- Sits on a gas valve's stem. It fires a piezo igniter as the knob turns to high, and tells a switch whether the valve is off.
- Stem: 7.94 mm round, turning 180° anticlockwise from off; high is at 90°. It is pushed in 2.5 to 3 mm before it turns, and stays in.
- Heights are above the valve's face. Free room: 6.5 to 19 mm.
- A 2 × 18 mm spring pin crosses the stem at 15.5 mm before the push, 45° anticlockwise from the igniter.
- Igniter plunger: 5 mm across, at 13 mm, tip 12 mm from the axis. It trips at 3.5 mm, bottoms at 5 mm and pushes back with 25 N.
- Switch plunger: opposite, 2.4 mm across, at 14 mm, free tip 14.8 mm from the axis. It trips at 0.8 mm and bottoms at 2.2 mm. Pressed only at off.
- Gas flows from 32°.
- 4,000 a year.

One lobe can do both jobs, because the plungers face each other. The base radius is 12 mm and the lobe 16.3 mm. At off the lobe presses the switch by 1.5 mm, and about 20° of turn releases it, before the gas flows.

The igniter's ramp runs from 36° to 102°, after the gas has opened, and reaches the 3.5 mm trip just before high. Spread over 66°, the 25 N costs the hand only about 0.1 N m on average, before friction. From 102° to 180° the lobe keeps a constant radius, so there the igniter's spring can't turn the knob. At high the plunger is still on the ramp, and the valve's own friction must hold the setting.

The cam is 8 mm thick, so both plungers stay on it through the 3 mm push.

It is moulded in 30 % glass-filled nylon, cored to a 2.2 mm rim and a 2 mm web so that it cools evenly. The pin hole is drilled across afterwards, which avoids a side core.

The part in FreeCAD (millimetres):

```python
"""Cam, drawn at off. z = 0 is its underside, 10.5 mm above the valve's face before the push; the igniter lies at -y."""

import FreeCAD as App
import Part
from FreeCAD import Vector
from math import acos, atan2, cos, degrees, radians, sin, tan

LOW = 180
STEM_BORE = 8
CAM_T = 8
CAM_R = 12
CAM_NOSE = 6
CAM_OVERRUN = 5
CAM_BORE = 8.1
RISE_FROM, RISE_TO = 36, 102  # knob angles; the spark comes at 87 degrees
CAM_LIFT = 4.3
CAM_PIN_D, CAM_PIN_L, CAM_PIN_Z, CAM_PIN_ANGLE = 2, 18, 5, -45


def at(r, angle, centre=Vector(0, 0, 0)):
    return centre + Vector(r * cos(radians(angle)), r * sin(radians(angle)), 0)


def bearing(v):
    return degrees(atan2(v.y, v.x)) % 360


def drafted(arcs, offset, z, height, taper):
    """Solid on the outline grown by offset at z, narrowing towards z + height.

    Each arc is (centre, radius, start, end), the angles being those of the outward normal;
    a hollow arc has a negative radius. A flat joins the last arc to the first.
    """
    levels = (
        (Vector(0, 0, z), offset),
        (Vector(0, 0, z + height), offset - abs(height) * tan(radians(taper))),
    )
    faces = []
    for centre, r, start, end in arcs:
        slope = Part.makeLine(*[at(r + grow, start, centre) + lift for lift, grow in levels])
        faces.append(slope.revolve(centre, Vector(0, 0, 1), end - start))

    flat = []
    for lift, grow in levels:
        edges = []
        for centre, r, start, end in arcs:
            points = [at(r + grow, a, centre) + lift for a in (start, (start + end) / 2, end)]
            edges.append(Part.Arc(*points).toShape())
        centre, r, start, end = arcs[0]
        first = at(r + grow, start, centre) + lift
        last = points[-1]
        edges.append(Part.makeLine(last, first))
        faces.append(Part.Face(Part.Wire(edges)))
        flat.append((last, first))
    (a, b), (d, c) = flat
    faces.append(Part.Face(Part.makePolygon([a, b, c, d, a])))
    return Part.makeSolid(Part.makeShell(faces))


def cam_moulding():
    """A slow ramp fires the igniter at high and then dwells, so that it can't turn the knob; at off the tail presses the switch."""
    reach = CAM_R + CAM_LIFT - CAM_NOSE
    flank = degrees(acos((CAM_R - CAM_NOSE) / reach))
    foot, crest, tail = 270 - RISE_FROM, 270 - RISE_TO, 270 - LOW - CAM_OVERRUN
    top = CAM_R + CAM_LIFT
    corner = at(reach, tail)
    axis = Vector(0, 0, 0)
    ramp = Part.Circle(at(top, crest), at(CAM_R + CAM_LIFT / 2, (foot + crest) / 2), at(CAM_R, foot))
    hub = ramp.Center

    def blend_centre(from_axis, from_hub):
        d = hub.Length
        turn = acos((from_axis**2 + d**2 - from_hub**2) / (2 * from_axis * d))
        return at(from_axis, bearing(hub) + degrees(turn))

    # the kinks at both ends of the ramp are rounded
    crest_centre = blend_centre(top - CAM_NOSE, ramp.Radius - CAM_NOSE)
    foot_centre = blend_centre(CAM_R + CAM_NOSE, ramp.Radius + CAM_NOSE)
    dwell_end, ramp_start = bearing(crest_centre), bearing(crest_centre - hub)
    ramp_end, base_start = bearing(foot_centre - hub), bearing(foot_centre)
    outline = [
        (corner, CAM_NOSE, tail - flank, tail),
        (axis, top, tail, dwell_end),  # dwell
        (crest_centre, CAM_NOSE, dwell_end, ramp_start),
        (hub, ramp.Radius, ramp_start, ramp_end),
        (foot_centre, -CAM_NOSE, ramp_end, base_start),
        (axis, CAM_R, base_start, 360 + tail - flank),  # base
    ]

    cam = drafted(outline, 0, 0, CAM_T, 0.6)
    # cored to an even wall
    core = drafted(outline, -2.2, CAM_T, 2 - CAM_T, 1)
    boss_r = STEM_BORE / 2 + 2
    boss = Part.makeCone(boss_r + (CAM_T - 2) * tan(radians(1)), boss_r, CAM_T - 2, Vector(0, 0, 2))
    cam = cam.cut(core.cut(boss))
    floor_edges = [e for e in cam.Edges if all(abs(v.Z - 2) < 1e-3 for v in e.Vertexes)]
    cam = cam.makeFillet(0.5, floor_edges)
    return cam.cut(Part.makeCylinder(CAM_BORE / 2, CAM_T + 2, Vector(0, 0, -1)))


pin_hole = Part.makeCylinder(
    CAM_PIN_D / 2, CAM_PIN_L + 1, Vector(CAM_R, 0, CAM_PIN_Z), Vector(-1, 0, 0)
).rotated(Vector(0, 0, 0), Vector(0, 0, 1), CAM_PIN_ANGLE)

result = cam_moulding().cut(pin_hole)
Part.show(result)
```
